- Carries the drive of an axial fan at the end of a round steel pod, 272 mm outside with a 3 mm wall.
- Datum: the seat of the spindle unit, on the pod's axis.
- Spindle unit: 100 mm spigot standing 10 mm proud of the seat, and four M10 threads, 25 mm deep, on a 125 mm circle.
- The spinning hub begins 32 mm in front of the seat.
- Loads: 150 N m peak torque, 0.9 kN thrust, about 40 kg of motor, spindle and rotor, and 370 N m of bending when the machine turns on the spot with the fan running.
- Damp, sooty air at about 40 m/s.
- 30 a year.

Depth is short here: plate, screw heads and running clearance share 32 mm. At 12 mm the plate holds the whole 10 mm spigot, and M10 cap heads add 10 mm, so 10 mm stays free before the hub.

The bending of 370 N m is the main load. Across screws 88 mm apart it pulls each of two with 2.1 kN, which is little for an M10. The disc is as wide as the pod, so it is welded round its full edge and the load runs straight into the shell.

Laser-cut S355 suits a flat disc at this number. The centre hole is 100.3 mm, so the spigot locates the unit. The four 11 mm holes are drilled.

The part in build123d (millimetres):

```python
"""Motor plate."""

from math import cos, radians, sin
from build123d import *

CLEAR = {3: 3.4, 4: 4.5, 5: 5.5, 6: 6.6, 8: 9, 10: 11, 12: 13.5, 16: 18, 20: 22}  # ISO 273 clearance holes
POD_R = 136
MOTOR_PLATE_T = 12
FAN_SPIGOT = 100
FAN_PCD = 125
CUT = Mode.SUBTRACT


def polar(r, angle, centre=(0, 0)):
    return centre[0] + r * cos(radians(angle)), centre[1] + r * sin(radians(angle))


def bolt_circle(d, count, start=0):
    return [polar(d / 2, start + 360 * k / count) for k in range(count)]


def holes(d, points):
    with Locations(*points):
        Circle(d / 2, mode=CUT)


FAN_SPOTS = bolt_circle(FAN_PCD, 4, 45)

with BuildPart() as plate:
    with BuildSketch():
        Circle(POD_R)
        holes(FAN_SPIGOT + 0.3, [(0, 0)])
        holes(CLEAR[10], FAN_SPOTS)
    extrude(amount=MOTOR_PLATE_T)

result = plate.part
```
